This plate hangs a stepper motor under the end of a 20 mm wide slotted rail. Datum: the motor's shaft, with the rail running away from it along the centreline.

- Motor below: 42 mm square, M3 holes on a 31 mm square, boss 22 mm across and 2 mm high. A smaller motor with holes on a 26 mm square should also fit.
- Rail above: starts 21 mm from the shaft and is held by M5 tee nuts in its centre slot.
- Overtravel: a carriage nut with a 7.5 mm round collar, 20 mm off the centreline, dips 0.5 mm below the plate's top face. It should be stopped with its centre about 63 mm from the shaft.

The belt pulls up to 90 N toward the rail, 13 mm above the motor's flange. A hand may push the motor's rear along the rail, 48 mm below the flange, with 100 N. Stay within the motor's width. Indoor use, 300 a year.

A flat plate does the whole job, so it is laser cut from 6061-T6 sheet, tumbled and anodised, with no tooling.

The 100 N push sets the thickness. The weakest section is the first row of rail holes, where three 5.3 mm holes leave 23.1 mm of the 39 mm width. At 3 mm thick, a push toward the rail with the belt slack gives 100 × 49.5 / 34.7 = 143 MPa, against a yield near 276. At 2 mm it would be about 320 MPa.

Four diagonal slots, 3.4 mm wide, run from the 26 mm square to just past the 31 mm one, so both motors fit. A 24.5 mm hole clears the boss.

Rail holes lie 32 and 52 mm from the shaft; the middle one of each row meets the slot. The plate ends at 60 mm with 3 mm corners, and the nut's collar meets a corner with its centre 62.8 mm out. At the other end it stops at 20 mm, inside the motor's outline.

The model, in build123d:

```python
"""Motor plate."""

import math
from build123d import *

PLATE_T = 3
PLATE_R = 3
M5_HOLE = 5.3  # ISO 273, fine
M3_SLOT_W = 3.4  # ISO 273, medium
GRID = 10  # V-slot hole grid
END_PLATE_W = 39
END_ROWS = (32, 52)  # from the shaft to the rows of rail holes
END_PLATE_TAIL = 60
MOTOR_PLATE_NOSE = 20
MOTOR_PLATE_BORE = 24.5  # clears the NEMA 17 boss
MOTOR_SLOT_INNER = 26  # NEMA 14 screw square
MOTOR_SLOT_OUTER = 31.5  # just past the NEMA 17 screw square; the ends lie under the screws' heads
RAIL_HOLES = [(-row, y) for row in END_ROWS for y in (-GRID, 0, GRID)]


def end_plate_blank(nose):
    """The outline and two rows of rail holes. The shaft is at the origin and the rail runs toward -x."""
    with BuildSketch() as blank:
        with Locations(((nose - END_PLATE_TAIL) / 2, 0)):
            RectangleRounded(nose + END_PLATE_TAIL, END_PLATE_W, PLATE_R)
        with Locations(*RAIL_HOLES):
            Circle(M5_HOLE / 2, mode=Mode.SUBTRACT)
    return blank.sketch


blank = end_plate_blank(MOTOR_PLATE_NOSE)
inner, outer = MOTOR_SLOT_INNER / math.sqrt(2), MOTOR_SLOT_OUTER / math.sqrt(2)
with BuildPart() as plate:
    with BuildSketch():
        add(blank)
        Circle(MOTOR_PLATE_BORE / 2, mode=Mode.SUBTRACT)
        with PolarLocations((inner + outer) / 2, 4, start_angle=45):
            SlotCenterToCenter(outer - inner, M3_SLOT_W, mode=Mode.SUBTRACT)
    extrude(amount=PLATE_T)

result = plate.part
```
